- Front film of a bench balance's panel: it covers nine switches, frames the display and keeps liquid off the key board.
- Datum: the display's middle, measured along the panel in mm.
- Recess in the panel: 184.8 wide, from 51.9 below the datum to 42.4 above it on the middle line. Its front edge is bowed to a radius of 850, its rear edge follows a housing's bow of 520. These places hold at its floor, 1.1 below the surface: the panel slopes at 18° and the recess's walls stand upright, so at the surface both edges lie 0.36 further up the panel.
- The key board fills the recess to 0.3 below the panel's surface.
- Switches: five in a row 32 below the datum, at 0, ±36 and ±72; two at each side, at ±77.5, 10.5 below and 9.5 above. Their buttons stand 0.8 above the board and travel 0.25.
- A clear pane, 132 × 41, lies level with the board; 125 × 34 of it must stay visible.
- Pressed with bare or gloved fingers, wiped with 70% ethanol.
- 3,000 a year.

One unbroken film over the switches leaves no gaps round the keys for liquid to enter. I use PET, 0.3 mm thick, which brings the film flush with the panel. It is embossed hot over a simple tool and then trimmed on a router, so no press tool is needed.

The nine keys measure 16 × 14 mm at the foot, enough for a fingertip, and stand 0.85 mm proud so that they can be felt. Their edges slope at 45°, which lets the film draw evenly and leave the tool. Inside, each key clears its button by 0.05 mm: it doesn't hold the switch down, and hardly any travel is lost.

The price of this thickness is a firm key, about 4 N by estimate.

The display shows through an opening of 125 × 34 mm. That leaves a border of 3.5 mm on the clear pane, where the film is glued down and sealed. At the sides the outline stays 0.4 mm inside the recess, so the film can't ride up on its edge there. At the front the upright wall leans in over the sloping film, and 0.4 mm at the recess's floor would leave only 0.04 mm at the surface. So the film's front edge lies 0.8 mm behind the wall's foot, 51.1 mm below the display's middle, which leaves 0.44 mm at the surface.

CAD program (CadQuery, mm):

```python
"""Keypad. The origin lies 47 below the display's middle, on the film's underside; y runs up the panel, z out of it."""

import math
import cadquery as cq

KEYPAD = (92, -4.1, 89, 4, 850)
KEYS = [(x, 15) for x in (-72, -36, 0, 36, 72)] + [(x, v) for v in (36.5, 56.5) for x in (-77.5, 77.5)]
KEY = (16, 14)
EMBOSS = 0.85
FILM = 0.3
SCREEN = (125, 34)
SCREEN_V = 47
CHAMBER = (92.5, 94.5, 322, 9, 520)


def lean(height, angle):
    return height * math.tan(math.radians(angle))


def keypad_film():
    """The flat film, without keys or opening; its rear edge follows the housing's bow, the last value in CHAMBER."""
    half, front, rear, corner, bow = KEYPAD
    front_side = front + bow - math.sqrt(bow**2 - half**2)
    rear_side = rear + CHAMBER[4] - math.sqrt(CHAMBER[4] ** 2 - half**2)
    return (
        cq.Workplane("XY")
        .moveTo(-half, front_side)
        .threePointArc((0, front), (half, front_side))
        .lineTo(half, rear_side)
        .threePointArc((0, rear), (-half, rear_side))
        .close()
        .extrude(FILM)
        .edges("|Z")
        .fillet(corner)
    )


def key_pads(z):
    grow = lean(z, 22.5)
    outlines = (
        cq.Sketch()
        .push(KEYS)
        .rect(KEY[0] + 2 * grow, KEY[1] + 2 * grow)
        .reset()
        .vertices()
        .fillet(2.5 + grow)
    )
    return cq.Workplane("XY", origin=(0, 0, z)).placeSketch(outlines).extrude(EMBOSS, taper=45)


screen = (
    cq.Workplane("XY")
    .center(0, SCREEN_V)
    .rect(*SCREEN)
    .extrude(FILM)
    .edges("|Z")
    .fillet(1.5)
)

result = keypad_film().union(key_pads(FILM)).cut(key_pads(0)).cut(screen)
```
